Each side door of a harvester's cabin has two upright members 1,268 mm apart in the clear and 25 mm deep, and four crosswise members between them; this is the crosswise one. In the two middle positions it backs a joint: a steel skin ends on its centreline, and 3 mm further on begins the rubber frame of a window, 12 mm wide. In the other two it backs a skin. Skins and rubber are bonded to its outer face, which must be flush with the uprights. Someone may lean on the door with 500 N at mid-span, and the door is out in all weathers. With two doors to a machine, 48 are needed a year.

One section should serve all four positions, so the middle ones decide it. They need a bonding face for the skin on one side of the centreline, and 3 + 12 = 15 for the window's rubber on the other. A face 40 high gives 20 on each side.

The depth is 25, the same as the uprights, so that both faces come out flush. With a 2 mm wall this is a box section of 40 × 25 × 2 in S235.

Leaning on it gives 500 N × 1,268 / 4 = 159 N m about the weaker axis, and with a section modulus of about 1.9 cm³ that is roughly 83 MPa, well inside the yield strength.

It is sawn square to 1,268, has no holes, and is welded between the uprights. The door frame is then painted, and the skins and windows are bonded on.

CAD program (build123d, mm):

```python
"""Door rail."""

from math import cos, radians, sin
from build123d import *

UNDER = (Align.CENTER, Align.CENTER, Align.MAX)
CABIN_L = 3300
POST = ("box", 80, 50, 4)
POST_XS = (40, 1000, 1820, CABIN_L - 40)
DOOR_FRAME = ("box", 40, 25, 2)
DOOR_GAP = 6
DOOR_XS = (POST_XS[2] + POST[1] / 2 + DOOR_GAP, POST_XS[3] - POST[1] / 2 - DOOR_GAP)


def profile(size):
    """A stock section: ("box", w, h, wall), ("tube", d, wall), ("channel", w, h, wall), ("angle", w, h, wall) or ("rect", w, h)."""
    kind, w, *rest = size
    h, wall = rest[0], rest[-1]
    with BuildSketch(mode=Mode.PRIVATE) as sketch:
        if kind == "box":
            RectangleRounded(w, h, 1.5 * wall)
            RectangleRounded(w - 2 * wall, h - 2 * wall, 0.5 * wall, mode=Mode.SUBTRACT)
        elif kind == "tube":
            Circle(w / 2)
            Circle(w / 2 - wall, mode=Mode.SUBTRACT)
        elif kind == "channel":
            Rectangle(w, h, align=(Align.CENTER, Align.MIN))
            with Locations((0, wall)):
                Rectangle(w - 2 * wall, h, align=(Align.CENTER, Align.MIN), mode=Mode.SUBTRACT)
        elif kind == "angle":
            Polygon((0, 0), (w, 0), (w, wall), (wall, wall), (wall, h), (0, h), align=None)
        else:
            Rectangle(w, h)
    return sketch.sketch


size = DOOR_FRAME
length = DOOR_XS[1] - DOOR_XS[0] - 2 * DOOR_FRAME[1]
start = 0
end = 0
holes = ()

with BuildPart() as piece:
    with BuildSketch(Plane.XY.offset(-size[1])):
        add(profile(size))
    extrude(amount=length + 2 * size[1])
    for z, mitre, keep in ((0, start, Keep.TOP), (length, end, Keep.BOTTOM)):
        split(bisect_by=Plane((0, 0, z), z_dir=(-sin(radians(mitre)), 0, cos(radians(mitre)))), keep=keep)
    for mouth, d, depth in holes:
        with Locations(mouth):
            Cylinder(d / 2, depth, align=UNDER, mode=Mode.SUBTRACT)

result = piece.part
```
